At the rear of a robot joint, a thin output tube ends among the electronics. Your part extends it, carries its encoder ring and runs in a support bearing. Measure from the tube's end face, rearward positive.

The tube has an 18 mm bore for cables, which must stay clear. It is 20.19 mm outside up to -4.7 mm, then M20 x 0.5 from -3.6 mm to its end. A motor shaft spins round it, with a 22.6 mm bore from -7.1 mm to its end at -4.5 mm. A circuit board with a 23 mm hole lies from -2.8 to -1.2 mm.

The magnetic ring, 34 x 20.4 x 0.8 mm, has its rear face at 1.7 mm and is read across 0.5 mm. Its sensor board starts at 3.1 mm with a 21.2 mm bore. The bearing, 20 mm bore, sits from 4.8 to 8.8 mm; a fixed cover closes in at 9.2 mm. Speed is 30 rpm, with light side load from the cables. 1,000 yearly.

This is a sleeve nut, turned from 430 stainless: it resists rust, and it is magnetic, so it backs the ring.

A thread centres poorly, so a 20.2 mm pilot bore locates the nut on the plain tube in front of it, and an inner shoulder seats on the tube's end. The sleeve is 22 mm outside. That leaves 0.3 mm to the spinning shaft and 0.5 mm to the board.

A flange 34 mm across and 0.6 mm thick carries the ring, on a 20.38 mm register. Behind it the part narrows to a 19.99 mm journal for the bearing. With the 18 mm cable bore the wall there is 1 mm. The journal ends at 8.6 mm, 0.6 mm short of the cover.

Ring seat and journal are turned in one chucking, and the bore and thread are then cut from that journal, so the ring runs true to both tube and bearing. Four radial holes of 1.5 mm take a pin spanner.

The model, in build123d:

```python
"""Output encoder hub. A sleeve nut, M20 x 0.5: it is piloted on the tube and seats on its end, carries the magnetic ring, and runs in the cover's bearing.
The tube's end face is at z = 49.2, and z rises toward the rear."""

import math
from build123d import *

BORE_D = 18
PILOT_PLAY = 0.01
RING_PLAY = 0.02
RELIEF_W = 1.1
TUBE_D = 20.2
TUBE_THREAD_D = 20
TUBE_THREAD_Z = 45.6
TUBE_END_Z = 49.2
TUBE_JOURNAL_D = 20
RING_T = 0.8
OUTPUT_RING_BORE, OUTPUT_RING_D, OUTPUT_HUB_Z, OUTPUT_RING_Z = 20.4, 34, 49.5, 50.1
OUTPUT_HUB_HOLES, OUTPUT_HUB_HOLE_Z, OUTPUT_HUB_HOLE_D = 4, 52.6, 1.5  # for a pin spanner
SLEEVE_D, SLEEVE_Z, SLEEVE_END_Z = 22, 42.6, 57.8
HUB_RELIEF_D, HUB_THREAD_Z = 20.4, TUBE_THREAD_Z + 0.1
OUTPUT_HUB_OUTSIDE = [(SLEEVE_D, SLEEVE_Z, 0.2), (SLEEVE_D, OUTPUT_HUB_Z), (OUTPUT_RING_D, OUTPUT_HUB_Z, 0.1), (OUTPUT_RING_D, OUTPUT_RING_Z),
                      (OUTPUT_RING_BORE - RING_PLAY, OUTPUT_RING_Z), (OUTPUT_RING_BORE - RING_PLAY, OUTPUT_RING_Z + RING_T),
                      (TUBE_JOURNAL_D - PILOT_PLAY, OUTPUT_RING_Z + RING_T + 0.4), (TUBE_JOURNAL_D - PILOT_PLAY, SLEEVE_END_Z, 0.3)]
OUTPUT_HUB_INSIDE = [(TUBE_D, SLEEVE_Z, 0.3), (TUBE_D, HUB_THREAD_Z), (TUBE_THREAD_D, HUB_THREAD_Z), (TUBE_THREAD_D, TUBE_END_Z - RELIEF_W),
                     (HUB_RELIEF_D, TUBE_END_Z - RELIEF_W), (HUB_RELIEF_D, TUBE_END_Z), (BORE_D, TUBE_END_Z), (BORE_D, SLEEVE_END_Z, 0.3)]


def chamfered(outside, inside):
    """The (radius, station) corners of a turned shape with its chamfers: those of the outside, and those of the bore."""
    rows = [*outside, *inside[::-1]]
    points = [Vector(row[0] / 2, row[1]) for row in rows]
    corners = []
    for k, (row, p) in enumerate(zip(rows, points)):
        near = (points[k - 1], points[(k + 1) % len(rows)])
        corners.append([p + (q - p).normalized() * row[2] for q in near] if len(row) > 2 else [p])
    flat = lambda some: [(p.X, p.Y) for corner in some for p in corner]
    return flat(corners[:len(outside)]), flat(corners[len(outside):])[::-1]


def half_section(outside, inside):
    outer, inner = chamfered(outside, inside)
    with BuildSketch(Plane.XZ) as section:
        with BuildLine():
            Polyline(*outer, *inner[::-1], close=True)
        make_face()
    return section.sketch


def polar(radius, angle):
    return radius * math.cos(math.radians(angle)), radius * math.sin(math.radians(angle))


def radial_planes(radius, z, count, start=0):
    """Planes evenly spaced round a cylinder, looking outward."""
    angles = [start + 360 * k / count for k in range(count)]
    return [Plane((*polar(radius, a), z), x_dir=(0, 0, 1), z_dir=(*polar(1, a), 0)) for a in angles]


with BuildPart() as hub:
    revolve(half_section(OUTPUT_HUB_OUTSIDE, OUTPUT_HUB_INSIDE), Axis.Z)
    with Locations(*radial_planes(TUBE_JOURNAL_D / 2, OUTPUT_HUB_HOLE_Z, OUTPUT_HUB_HOLES)):
        Hole(OUTPUT_HUB_HOLE_D / 2, TUBE_JOURNAL_D - BORE_D)

result = hub.part
```
